Wax dripping into a waste drawer can set in a heap and lock the drawer shut. A part under the heated work plate is to melt the heap's top before it does.

- Datum: middle of the heater's backing plate, at its underside; y rearward, depths downward, mm.
- M4 screws enter the plate at (±60, ±55).
- The drawer's tunnel has a roof opening of 96 x 134, centred, at a depth of 23.6 to 25.1. The part must fill it without touching, to keep fingers out.
- The drawer's sides stand at x = ±62, up to a depth of 26.3. Its back wall passes at 30.3.
- A drain spout, 8 in diameter, comes down at (0, -8) to a depth of 28.
- A sensor, a cut-out and wires hang as low as about 16 and lead out rearward.
- The plate is at 65 °C; wax sets below about 56 °C.
- 300 a year.

The hood must be nearly as warm as the plate, though its floor hangs 28 below it. It is a hat of 2 mm 5052 aluminium, laser cut and folded, with both flanges screwed up against the backing plate.

Its floor loses about 8 W/m²K x 0.012 m² x 30 K = 3 W. Two legs, 130 long, carry that through 520 mm², over some 47 mm to the middle of each half: 3 x 0.047 / (138 x 0.00052) = 2 K. The floor stays near 63 °C, an estimate to be tested. Stainless steel, at 16 W/mK, would drop about 11 K, even though a cooler floor loses less, to 54 °C, and the wax would set.

At 92 x 130 it fills the roof's opening to 2 all round. Its underside lies just below the tops of the drawer's sides, and 3.3 above the back wall, so a heap melts before it can catch.

The hat's ends are open, which lets the wires out. A 10 mm hole clears the spout by 1. The flanges' screw holes are 5.5.

The part in FreeCAD (millimetres):

```python
"""Drawer hood. Brings the plate's heat down to the drawer's rim, where it melts the top off a growing heap of wax.

z points up from the underside of the flanges, which lies 2 below the brief's datum; x and y are the brief's.
"""

import FreeCAD as App
import Part
from FreeCAD import Vector

STUD_HOLE = 6
DRAIN_Y = -8
HOOD_W, HOOD_L, HOOD_H, HOOD_T = 92, 130, 25, 2
SPOUT_TIP_D = 8
WELL_PAD = ((140, 170), (120, 110, 2, 2), (0, DRAIN_Y))


def fillet_bends(shape, corners, radius):
    """Round the lengthwise edges that run through the (x, z) corners."""
    middles = [Vector(x, 0, z) for x, z in corners]
    edges = [e for e in shape.Edges if any(e.CenterOfMass.distanceToPoint(m) < 0.001 for m in middles)]
    return shape.makeFillet(radius, edges)


def drill(x, y, radius):
    """A cutter that runs through the full height of the hood."""
    return Part.makeCylinder(radius, HOOD_H + HOOD_T + 2, Vector(x, y, -HOOD_H - 1))


leg, edge = HOOD_W / 2, WELL_PAD[0][0] / 2
inside, floor = leg - HOOD_T, HOOD_T - HOOD_H

lower = [(-edge, 0), (-leg, 0), (-leg, -HOOD_H), (leg, -HOOD_H), (leg, 0), (edge, 0)]
upper = [(edge, HOOD_T), (inside, HOOD_T), (inside, floor), (-inside, floor), (-inside, HOOD_T), (-edge, HOOD_T)]
points = [Vector(x, -HOOD_L / 2, z) for x, z in lower + upper]
section = Part.Face(Part.makePolygon(points + points[:1]))
hood = section.extrude(Vector(0, HOOD_L, 0))

# Each bend has an inner radius of one sheet thickness
hood = fillet_bends(hood, [(-leg, 0), (leg, 0), (-inside, floor), (inside, floor)], HOOD_T)
hood = fillet_bends(hood, [(-inside, HOOD_T), (inside, HOOD_T), (-leg, -HOOD_H), (leg, -HOOD_H)], 2 * HOOD_T)

stud_x, stud_y = WELL_PAD[1][0] / 2, WELL_PAD[1][1] / 2
holes = [drill(x, y, STUD_HOLE / 2 - 0.25) for x in (-stud_x, stud_x) for y in (-stud_y, stud_y)]
holes.append(drill(0, DRAIN_Y, SPOUT_TIP_D / 2 + 1))

result = hood.cut(holes)
Part.show(result)
```
